The front left post of a battery cabinet's frame stands 1917 mm high on the deck, carries shelves on its bay side and leads signal cables down inside. From its front bay-side corner at the deck (x outward, y back, z up), M5 cover screws enter the front at x=30, z=62, 622, 743, 1067, 1188 and 1796, M5 panel screws at x=80, z=58.5 to 1858.5 every 600, and M6 hinge screws at x=54, z=103 and 127, again 800 and 1600 higher; shelves have 8 mm jig holes at y=112 from z=36 to 1476 every 180, side rails butt at y=130, two switchgear brackets are welded to the web's bay side at y=108 to 124, z=1588 to 1638 and 1798 to 1848, and the side panel's inside corner, radius 3, is at x=91.8, y=-0.25. A foot at x=45, y=45 pushes up 3.25 kN and has its hexagon turned from the bay at z=69 to 93, cables leave at y=50, z=1518 through a 50 mm grommet, and 3000 are needed yearly.

This post is a column, a row of threads and a cable way at once. A channel of 2.5 mm DC01 sheet, 130 mm deep and open toward the side panel, serves all three. Load does not govern: beside the foot's window about 607 mm² is left, and 3250 / 607 = 5.4 MPa. The foot pushes 12 mm outward and 23 mm forward of that section's centroid, so bending brings the front flange's edge to about 12 MPa, still far below DC01's yield point of at least 140 MPa.

It is punched on a turret press, which also draws and taps the M5 holes, and then bent. Collars 2 mm high lengthen each thread from 2.5 to 4.5 mm, nearly that of a nut. The M6 hinge screws get clinch nuts in 8.7 mm holes.

The front flange is 88.5 mm wide, 2 mm less than the rear one, because its edge would otherwise hit the panel's bend.

In the web, a 50 x 40 mm window gives a spanner the hexagon's whole travel. Of the 8 mm holes every 45 mm, nine meet the shelves' jig holes, and the switchgear's brackets cover two, at z=1611 and 1836; the other 31 take cable ties. Two tie slots sit below the cable exit.

The part in build123d (millimetres):

```python
"""Hinge upright. Origin: mid-height, 958.5 above the brief's datum, where web and face meet; outward is -x.

Places in the cabinet, such as FEET_Y or HINGES_Z, count from its middle, the door's face and the floor.
"""

from build123d import *

CLINCH = {4: (5.4, 7.9, 2), 5: (6.4, 8.7, 2), 6: (8.7, 11, 4)}  # clinch nuts: shank, body, height
BASE_H = 47
FEET_Y = (85, 537)
FOOT_TRAVEL = 14
FOOT_STEM_H = 130
FOOT_KEY = (8, 10)
KEY_WINDOW, KEY_WINDOW_Z = (50, 40), FOOT_STEM_H + (FOOT_KEY[1] - FOOT_TRAVEL) / 2  # a ratchet spanner reaches each foot from the front, through the empty lowest bay
FRAME_T, FRAME_X, BAY_X = 2.5, 322.5, 232  # half widths outside and between the uprights
FRAME_FRONT = 40
FRAME_TOP = 1964
UPRIGHT_D, FRAME_COLLAR = 130, 2  # with its drawn collar, a tapped hole is nearly as long as a nut
UPRIGHT_W = FRAME_X - BAY_X
UPRIGHT_H = FRAME_TOP - BASE_H
FRAME_Z = (BASE_H + FRAME_TOP) / 2
SHELF_PITCH = 180
ROW_D, ROW_IN, ROW_PITCH, ROW_COUNT = 8, 112, SHELF_PITCH / 4, 42  # the uprights' row of holes for jig pins and cable ties
RELIEF = 2  # between a flange's end and the next bend
TIE_SLOT, TIE_SLOTS_DX = (3, 6), (-4.5, 4.5)  # two slots leave a bridge for a cable tie
SIGNAL_EXIT, SIGNAL_EXIT_D, SIGNAL_EXIT_TIE = (90, 1565), 50, 45  # y, z where the site's signal cables leave the hinge upright
SIDE_SCREW_X = 312
COVER_SCREW_X = 262
PANEL_SCREWS_DZ = (-900, -300, 300, 900)  # from the frame's middle
COVER_SCREW_IN = 60
COVER_SPANS = {"lower": (49, 729), "middle": (730, 1174), "upper": (1175, 1903)}
HINGES_Z = (200, 1000, 1800)
ARM_X = -286
ARM_SCREWS_DZ = (-26, -50)


def level(z):
    """Sketch in x, y; a positive amount goes up."""
    return Plane.XY.offset(z)


def front(y):
    """Sketch in x, z; a positive amount comes forward."""
    return Plane.XZ.offset(-y)


def side(x):
    """Sketch in y, z; a positive amount goes to the right."""
    return Plane.YZ.offset(x)


def grid(us, vs):
    return [(u, v) for u in us for v in vs]


def spaced(count, pitch, middle=0):
    return [middle + (i - (count - 1) / 2) * pitch for i in range(count)]


def about(origin, points):
    return [(u - origin[0], v - origin[1]) for u, v in points]


def circles(plane, points, d):
    with BuildSketch(plane) as sketch, Locations(*points):
        Circle(d / 2)
    return sketch.sketch


def rectangles(plane, points, w, h, r=0):
    with BuildSketch(plane) as sketch, Locations(*points):
        RectangleRounded(w, h, r) if r else Rectangle(w, h)
    return sketch.sketch


def outline(plane, corners, r=0):
    """A closed outline; a corner is (u, v), rounded by r, or (u, v, its own radius)."""
    with BuildSketch(plane) as sketch:
        Polygon(*[c[:2] for c in corners], align=None)
        for c in corners:
            if radius := c[2] if len(c) > 2 else r:
                fillet(sketch.vertices().sort_by_distance((*c[:2], 0))[0], radius)
    return sketch.sketch


def beside(path, distance, left_r, right_r, end_r=0):
    """The line at a distance to the left of a path, with a radius for its left and for its right turns."""
    points = [Vector(*p) for p in path]
    ways = [(b - a).normalized() for a, b in zip(points, points[1:])]
    corners = []
    for p, a, b in zip(points, ways[:1] + ways, ways + ways[-1:]):
        q, turn = p + Vector(0, 0, 1).cross(a + b) * (distance / (1 + a.dot(b))), a.cross(b).Z
        corners.append((q.X, q.Y, end_r if abs(turn) < 1e-6 else left_r if turn > 0 else right_r))
    return corners


def folded(plane, path, t, r=0):
    """Section of a bent sheet: the metal lies left of the path, inside radii are r or one thickness."""
    r = r or t
    return outline(plane, beside(path, 0, r + t, r) + beside(path, t, r, r + t)[::-1])


def tie_bridges(plane, points):
    return rectangles(plane, [(u + du, v) for u, v in points for du in TIE_SLOTS_DX], *TIE_SLOT)


CUT = Mode.SUBTRACT
COVER_SCREWS_Z = [z for z0, z1 in COVER_SPANS.values() for z in (z0 + COVER_SCREW_IN, z1 - COVER_SCREW_IN)]
PANEL_SCREWS_Z = [FRAME_Z + dz for dz in PANEL_SCREWS_DZ]
ARM_SCREWS = [(ARM_X, z + dz) for z in HINGES_Z for dz in ARM_SCREWS_DZ]
hand = -1
screws = grid([-COVER_SCREW_X], COVER_SCREWS_Z)
clinch_nuts = ARM_SCREWS
studs = ()
exits = [SIGNAL_EXIT]
windows = (KEY_WINDOW_Z - FRAME_Z,)

path = [(hand * UPRIGHT_W, UPRIGHT_D), (0, UPRIGHT_D), (0, 0), (hand * (UPRIGHT_W - RELIEF), 0)]  # the face clears the panel's bend
origin = (hand * BAY_X, FRAME_Z)
taps = about(origin, screws + grid([hand * SIDE_SCREW_X], PANEL_SCREWS_Z))
with BuildPart() as p:
    extrude(folded(level(0), path[::hand], FRAME_T), UPRIGHT_H / 2, both=True)
    extrude(circles(front(FRAME_T), taps, 5 + FRAME_T), -FRAME_COLLAR)
    extrude(circles(front(0), taps, 5), -FRAME_T - FRAME_COLLAR, mode=CUT)  # drawn collars, tapped M5
    extrude(circles(side(0), grid([ROW_IN], spaced(ROW_COUNT, ROW_PITCH)), ROW_D), hand * FRAME_T, mode=CUT)
    extrude(rectangles(side(0), grid([FEET_Y[0] - FRAME_FRONT], windows), *KEY_WINDOW, 6), hand * FRAME_T, mode=CUT)
    if clinch_nuts:
        extrude(circles(front(0), about(origin, clinch_nuts), CLINCH[6][0]), -FRAME_T, mode=CUT)
    if studs:
        extrude(circles(side(0), about((FRAME_FRONT, FRAME_Z), studs), 8), hand * FRAME_T, mode=CUT)
    if exits:
        extrude(circles(side(0), about((FRAME_FRONT, FRAME_Z), exits), SIGNAL_EXIT_D), hand * FRAME_T, mode=CUT)
        extrude(tie_bridges(side(0), about((FRAME_FRONT, FRAME_Z - SIGNAL_EXIT_TIE), exits)), hand * FRAME_T, mode=CUT)

result = p.part
```
